- Main member of the left half of a patient lift's split seat; it carries pad, armrest and back.
- Datum: the vertical hinge tube's axis (tube 25 mm) at rail height; x rearward, y inboard, z up.
- Armrest legs, 25 mm, stand on it at x 78.5 and 398.5. A 25 mm tube ties the front leg to the hinge tube at z 132.
- Pad: outer edge y 14, rear edge x 466.5, rear corner radius 40. Its supports, 35 wide, meet the rail at x 146.5 and 406.5.
- Back: rises at y 233, leaning 7 degrees rearward. Back-pad legs, 25 mm, join it 185 and 379 up.
- The right half's back post runs parallel, 34 mm away. A latch stud (rear face, 234 up) and a centring cone (inboard face, 260 up) have 9.8 mm spigots.
- A pan slides out rearward below z -32.
- Load: 735 N at x 287; proof 1.5 times.
- Wet rooms; 2,000 a year.

Side, rear and back post follow one another, so a single tube can be all three, with no weld at the corners. It is S355, 25 x 2.5, CNC-bent, drilled and powder-coated.

From the hinge it runs back to x 481.5, inboard to y 233, and then 400 mm up the back. That frames the pad with 1.5 mm beside it and 2.5 behind. Both bends have a radius of 50, two diameters. The pad's corner then clears the inside of the bend by 4 mm; with a radius of 60 they would touch. The straight side ends at x 431.5, just behind the rear pad support.

The front end is notched to the hinge tube. Two 10 mm holes take the spigots of stud and cone. The underside is at z -12.5, so the pan passes.

If the rail had no help from the armrest frame above, it would see 735 x 287 / 906 = 233 MPa, or 349 at the proof load. That is just under the yield of 355, before any twist from the pad, so the frame's help is needed.

The model, in FreeCAD:

```python
"""Left seat rail, in the chair's coordinates: the brief's datum lies at x 33.5, y -250, z 528."""

import FreeCAD as App
import Part
from FreeCAD import Vector
from math import cos, radians, sin, sqrt

Y = Vector(0, 1, 0)
Z = Vector(0, 0, 1)
COLUMN_D = 40
FRAME_D, FRAME_WALL = 25, 2.5
SIDE_Y = 250  # from the chair's middle to the hinge and the rail's straight side
KNUCKLE_D = 27
HINGE_X = (COLUMN_D + KNUCKLE_D) / 2
SEAT_Z = 528
SEAT_REAR = 515
POST_Y = 17
LEAN = 7
POST_L = 400
SEAT_R = 50
BACK = App.Placement(
    Vector(SEAT_REAR, 0, SEAT_Z),
    App.Rotation(
        Y,
        Vector(sin(radians(LEAN)), 0, cos(radians(LEAN))),
        Vector(cos(radians(LEAN)), 0, -sin(radians(LEAN))),
    ),
)  # across, up the post, rearward
LATCH_V = 234
STUD_SPIGOT_D = 10
CONE_V = 260


def ear(host, tube):
    """How far from the host's axis a tube is sawn, so that its notch leaves a land of 1."""
    return round(sqrt((host / 2) ** 2 - (tube / 2 - 1) ** 2), 1)


def across(at, along, d, span=50):
    """A hole or notch right through a tube."""
    return at - along * (span / 2), along, d, span


EAR = ear(FRAME_D, FRAME_D)


def seat_rail_path(side):
    return [
        Vector(HINGE_X + EAR, side * SIDE_Y, SEAT_Z),
        Vector(SEAT_REAR, side * SIDE_Y, SEAT_Z),
        Vector(SEAT_REAR, side * POST_Y, SEAT_Z),
        BACK.multVec(Vector(side * POST_Y, POST_L, 0)),
    ]


def seat_rail_bores(side):
    return [
        across(Vector(HINGE_X, side * SIDE_Y, SEAT_Z), Z, FRAME_D),
        (BACK.multVec(Vector(side * POST_Y, LATCH_V, FRAME_D / 2)), BACK.Rotation.multVec(Z) * -1, STUD_SPIGOT_D, 9),
        (BACK.multVec(Vector(side * (POST_Y - FRAME_D / 2), CONE_V, 0)), Y * side, STUD_SPIGOT_D, 9),
    ]


def bend(before, corner, after, radius):
    """Start, middle and end of the arc that rounds a square corner."""
    into = (corner - before).normalize()
    out = (after - corner).normalize()
    return (
        corner - into * radius,
        corner + (out - into) * (radius * (1 - sqrt(0.5))),
        corner + out * radius,
    )


corners = seat_rail_path(-1)
radius = SEAT_R
bores = seat_rail_bores(-1)

side_bend = bend(*corners[:3], radius)
post_bend = bend(*corners[1:], radius)
path = Part.Wire([
    Part.LineSegment(corners[0], side_bend[0]).toShape(),
    Part.Arc(*side_bend).toShape(),
    Part.LineSegment(side_bend[2], post_bend[0]).toShape(),
    Part.Arc(*post_bend).toShape(),
    Part.LineSegment(post_bend[2], corners[3]).toShape(),
])


def sweep(r):
    """A round bar along the path."""
    profile = Part.Wire([Part.Circle(corners[0], Vector(1, 0, 0), r).toShape()])
    return path.makePipeShell([profile], True, False)


piece = sweep(FRAME_D / 2).cut(sweep(FRAME_D / 2 - FRAME_WALL))

for at, along, d, depth in bores:
    piece = piece.cut(Part.makeCylinder(d / 2, depth, at, along))

result = piece
Part.show(result)
```
